An electronics box on an outdoor rover has a folded aluminium hood, open below. Close its underside.

- The hood's wall is 2 mm thick. Inside, it is 582 mm wide and 83 mm deep, with 14 mm radii in the two front corners. Its rear is open.
- The part is welded in, flush with the hood's lower edge.
- A fixed wall enters from behind. Its foam seal presses on this part along the rear edge, and along both ends from the rear to 65 mm forward. That path is 4 mm wide and about 2 to 6 mm from the ends. It must stay flat and whole.
- Moist air condenses inside, and the water must get out.
- Two frame rails pass just beneath, 70 to 110 mm either side of the middle.
- 20 are needed a year.

The hood gives the outline, so the open questions are the fit and where the water leaves. I cut the floor by laser from 2 mm 5052, the same thickness as the hood wall, so both heat evenly when welded.

It is 581.8 mm wide and 82.9 mm deep, with 14 mm front corners. That leaves 0.1 mm at each joint: enough to drop it in, and little for the weld to bridge.

Two 5 mm drain holes are placed 265 mm either side of the middle and 72 mm from the rear edge. There they lie in front of the foam's 65 mm path and well outside the rails, so water falls clear instead of collecting on the frame. One at each end lets the box drain whichever side the rover leans to. The rest of the sheet stays plain, which keeps the sealing path unbroken.

The model, in CadQuery:

```python
"""Nose floor."""

import cadquery as cq

SKIN = 2
FIT = 0.1
NOSE_W = 586
NOSE_DEPTH = 85
NOSE_R = 14
NOSE_DRAINS, DRAIN_D = [(s * 265, 72) for s in (-1, 1)], 5


def make_nose_floor():
    """Its two holes drain what condenses in the box."""
    width = NOSE_W - 2 * (SKIN + FIT)
    depth = NOSE_DEPTH - SKIN - FIT
    return (
        cq.Workplane("XY")
        .box(width, depth, SKIN, centered=(True, False, False))
        .edges("|Z and >Y")
        .fillet(NOSE_R)
        .cut(cq.Workplane("XY").pushPoints(NOSE_DRAINS).circle(DRAIN_D / 2).extrude(SKIN))
    )


result = make_nose_floor()
```
